This platen holds the fixed die half against 3,000 kN, in heat and spray. Sizes are in mm from the clamp axis and the die face.
- Dies: 500 square, ISO 299 slots, size 22.
- Shot sleeve: 100, with a 110 collar sunk 20; on the axis or 125 below. A 30 key sits 66 beside it. Its pour hole, 213 to 273 back, must be open to a ladle.
- Tie bars: four of 110, 670 apart both ways. Their 175 nuts bear 300 back; retainers use M12 at 148 square.
- Bed: seats 500 down, 850 apart, each with four M24 bolts at 170 x 56. Base stops meet the back 450 to 500 down, 280 to 300 out.
- Stays on the back: 160 kN at 355 up (ten M12 on 114); 100 kN each at 378 down, 170 out (eight M12 on 96).
- Guard posts on top; panels and operator's box 480 out.

60 a year.

Four bars hold the corners while the die pushes in the middle, so the platen is a thick plate in bending. It is a steel sand casting, 960 x 940 x 300 mm with its feet. Casting gives the feet and the ladle's recess in one piece, and at 60 a year a pattern pays.

The recess is about 540 mm square and 95 mm deep. Its floor lies 205 mm behind the die face, so the pour hole stands free.

The weakest section runs upright through the recess and both sleeve holes. Half the load acts there: 1,500 kN x (335 - 125) mm = 315 kN m. About 6.5 million mm³ of section modulus is left, which gives near 50 MPa.

Four upright T-slots at ±130 and ±220 mm and two level ones at ±220 mm miss the sleeve holes and the bars. Only 15 mm of metal stays between the two collar seats. Faces, feet and bores are machined after stress relief, so that they stay true.

The model, in CadQuery:

```python
"""Fixed platen."""

import math
import cadquery as cq


def grid(us, vs):
    return [(u, v) for u in us for v in vs]


def square(du, dv, u=0, v=0):
    return grid((u - du / 2, u + du / 2), (v - dv / 2, v + dv / 2))


def polar(r, angle, u=0, v=0):
    return u + r * math.cos(math.radians(angle)), v + r * math.sin(math.radians(angle))


def circle(d, count, start=0, u=0, v=0):
    return [polar(d / 2, start + 360 * k / count, u, v) for k in range(count)]


def moved(places, to):
    return [(u + to[0], v + to[1]) for u, v in places]


SIDES = (-1, 1)  # the operator's side, the far side
STOCK, DRAFT = 4, 1.1  # sand castings: stock on the faces to be machined, draft in degrees
BED_HALF = 545
BED_Z = 640
FLANGE_W = 240
WAY_Y = BED_HALF - FLANGE_W / 2
AXIS_Z = 1140
BAR_D = 110
BAR_PITCH = 670
BARS = square(BAR_PITCH, BAR_PITCH)
PLATEN_W, PLATEN_H, PLATEN_R = 960, 880, 20
FIXED_T = 300
RECESS, RECESS_R, RECESS_DEPTH, RECESS_LIP = 540, 100, 95, 25
FOOT_W = 200
PLATEN_BOLTS = square(170, 56, FIXED_T / 2)
LIFTING_EYES = (-200, 200)
RETAINER_PITCH = 148
RETAINER_SCREWS = [p for y, z in BARS for p in square(RETAINER_PITCH, RETAINER_PITCH, y, z)]
T_SLOT = (22, 38, 24, 40)  # ISO 299 T-slot 22: throat, head room, depth of the lips, floor
T_SLOTS_Y, T_SLOTS_Z = (-220, -130, 130, 220), (-220, 220)
SHOT_DROP = 125  # the lower of the two shot holes
SLEEVE_D = 100
COLLAR_D = 110
COLLAR_SUNK = 20
SLEEVE_KEY_Y = 66
SLEEVE_KEY_D = 30
SLEEVE_KEY_SUNK = 14
TOP_STAY_Z = 1495
LOW_STAYS = grid((-170, 170), (762,))
TOP_STAY_SCREWS = moved(circle(114, 10, 108), (0, TOP_STAY_Z))
LOW_STAY_SCREWS = [p for stay in LOW_STAYS for p in moved(circle(96, 8, 90), stay)]
RAIL_X = (-2600, 135)
TUBE = 50
POST_Y = 405
POST_X = RAIL_X[1] - TUBE / 2
POST_SCREWS = grid((-48, 48), (0,))
END_PANEL_X = POST_X - 18
END_PANEL_SCREWS = grid((END_PANEL_X + 24,), (720, 1120, 1520))
DESK_SCREWS = grid((160, 260), (790, 1320))


def holes(axis, d, a, b, places):
    """Cylinders from a to b along an axis. Their places are on the other two axes, in the order x, y, z."""
    plane, offset = {"X": ("YZ", min(a, b)), "Y": ("XZ", -max(a, b)), "Z": ("XY", min(a, b))}[axis]
    return cq.Workplane(plane).workplane(offset=offset).pushPoints(places).circle(d / 2).extrude(abs(b - a))


def fixed_platen_casting(sole):
    """As cast, with its two feet; it is parted midway between its faces."""
    rim = 1.5 * STOCK
    middle, half = FIXED_T / 2, FIXED_T / 2 + STOCK
    face = FIXED_T + STOCK
    w, h, inner = PLATEN_W / 2 + rim, PLATEN_H / 2 + rim, PLATEN_W / 2 - FOOT_W - rim
    slab_low = sole + 20  # the feet run on from here

    slab = cq.Workplane("XY", origin=(-STOCK, 0, slab_low)).box(
        2 * half, 2 * w, h - slab_low, centered=(False, True, False)
    )

    # room for the ladle
    recess = (
        cq.Workplane(cq.Plane(origin=(face, 0, 0), xDir=(0, -1, 0), normal=(-1, 0, 0)))
        .sketch()
        .rect(RECESS, RECESS)
        .vertices()
        .fillet(RECESS_R)
        .finalize()
        .extrude(RECESS_DEPTH + STOCK, taper=12)
        .faces("<X")
        .edges()
        .fillet(20)
    )
    reach = RECESS / 2 + 10
    slab = (
        slab.cut(recess)
        .edges(cq.selectors.BoxSelector((face - 1, -reach, -reach), (face + 1, reach, reach)))
        .fillet(RECESS_LIP)
    )

    # the gap between the feet, widest at the faces
    spread = half * math.tan(math.radians(DRAFT))
    top, bottom = -h + spread, sole - 100
    gap = (
        cq.Workplane(cq.Plane(origin=(face, 0, (top + bottom) / 2), xDir=(0, -1, 0), normal=(-1, 0, 0)))
        .sketch()
        .rect(2 * (inner + spread), top - bottom)
        .vertices()
        .fillet(12 + spread)
        .finalize()
        .extrude(half, taper=DRAFT)
        .mirror("YZ", (middle, 0, 0), union=True)
    )

    # the feet, narrowest at the faces
    foot_low, foot_top = sole - rim, sole + 40
    feet = (
        cq.Workplane("YZ", origin=(middle, (inner + w) / 2, (foot_low + foot_top) / 2))
        .sketch()
        .rect(w - inner, foot_top - foot_low)
        .vertices("<Y")
        .fillet(8)
        .finalize()
        .extrude(half, taper=DRAFT)
        .mirror("YZ", (middle, 0, 0), union=True)
        .mirror("XZ", (0, 0, 0), union=True)
    )
    return slab.cut(gap).union(feet)


foot, shots = BED_Z - AXIS_Z, grid((0,), (0, -SHOT_DROP))

# Its faces, its sides, top and soles, and M30 holes for lifting eyes
milled = (
    cq.Workplane("YZ", origin=(0, 0, (foot + PLATEN_H / 2) / 2))
    .rect(PLATEN_W, PLATEN_H / 2 - foot)
    .extrude(FIXED_T)
    .edges("|X and >Z")
    .fillet(PLATEN_R)
)
platen = (
    fixed_platen_casting(foot)
    .intersect(milled)
    .cut(holes("Z", 30, PLATEN_H / 2 - 60, PLATEN_H / 2, grid((FIXED_T / 2,), LIFTING_EYES)))
)

for s in SIDES:
    platen = (
        platen.cut(holes("Z", 24, foot, foot + 52, moved(PLATEN_BOLTS, (0, s * WAY_Y))))
        .cut(holes("Z", 10, PLATEN_H / 2 - 28, PLATEN_H / 2, moved(POST_SCREWS, (POST_X, s * POST_Y))))
        .cut(holes("Y", 8, s * PLATEN_W / 2, s * (PLATEN_W / 2 - 22), moved(END_PANEL_SCREWS, (0, -AXIS_Z))))
    )

platen = (
    platen.cut(holes("X", BAR_D, 0, FIXED_T, BARS))
    .cut(holes("X", SLEEVE_D, 0, FIXED_T, shots))
    .cut(holes("X", COLLAR_D, 0, COLLAR_SUNK, shots))
    .cut(holes("X", SLEEVE_KEY_D + 1, 0, SLEEVE_KEY_SUNK, moved(shots, (SLEEVE_KEY_Y, 0))))
    .cut(holes("X", 8, 0, SLEEVE_KEY_SUNK + 22, moved(shots, (SLEEVE_KEY_Y, 0))))
)

# ISO 299 T-slots in the die face x = 0
throat, room, lip, floor = T_SLOT
t_slot = [
    (-1, throat / 2), (lip, throat / 2), (lip, room / 2), (floor, room / 2),
    (floor, -room / 2), (lip, -room / 2), (lip, -throat / 2), (-1, -throat / 2),
]
for plane, places in (("XY", T_SLOTS_Y), ("XZ", T_SLOTS_Z)):
    for place in places:
        platen = platen.cut(
            cq.Workplane(plane).polyline(moved(t_slot, (0, place))).close().extrude(PLATEN_W, both=True)
        )

platen = (
    platen.cut(holes("X", 12, FIXED_T - 32, FIXED_T, RETAINER_SCREWS + moved(LOW_STAY_SCREWS, (0, -AXIS_Z))))
    .cut(holes("X", 12, FIXED_T - 42, FIXED_T, moved(TOP_STAY_SCREWS, (0, -AXIS_Z))))
    .cut(holes("Y", 12, -PLATEN_W / 2, 28 - PLATEN_W / 2, moved(DESK_SCREWS, (0, -AXIS_Z))))
)

result = platen
```
